Between its arms, a drone's round hub needs something to keep its two plates apart at the rim. The plates are 2 mm phenolic laminate with 24 mm between their inner faces. M3 bolts pass through 3.4 mm holes, in pairs 23 mm apart, and each is tightened to about 1 kN. Keep the pressure on the laminate below 150 MPa.

A power plug 14 mm wide has to slide in from the rim between the two bolts of a pair, with at least 1 mm free on each side. The gap must not shrink over the years, or the bolts go slack. Each hub has six places, so we need 1,200 a year.

The spacer must hold its length under a standing bolt load. Nylon would creep, so I use aluminium, turned from bar and faced to 24 mm.

The plug limits the diameter. With bolts 23 mm apart, a 6 mm spacer leaves 17 mm, which is 1.5 mm free on each side of the plug. At 8 mm only 0.5 mm would remain.

The bore is 3.4 mm, the same as the plates' holes, so the bolt passes the whole stack freely. All edges have a 0.3 mm chamfer for threading onto the bolt. That reduces the end face to a ring from 4.0 to 5.4 mm across, 10.3 mm² in area. At 1 kN it presses with 97 MPa, within the laminate's limit and well below the metal's yield.

The part in build123d (millimetres):

```python
"""Rim spacer."""

from build123d import *

BOLT_CLEAR = 3.4
EDGE = 0.3  # lead-in chamfer
HUB_GAP = 24
SPACER_D = 6


def tube(d, bore, length, lead_in=0):
    with BuildPart() as piece:
        with BuildSketch():
            Circle(d / 2)
            Circle(bore / 2, mode=Mode.SUBTRACT)
        extrude(amount=length)
        if lead_in:
            chamfer(piece.edges().filter_by(GeomType.CIRCLE).group_by(SortBy.RADIUS)[-1], lead_in)
    return piece.part


with BuildPart() as spacer:
    add(tube(SPACER_D, BOLT_CLEAR, HUB_GAP))
    chamfer(spacer.edges().filter_by(GeomType.CIRCLE), EDGE)

result = spacer.part
```
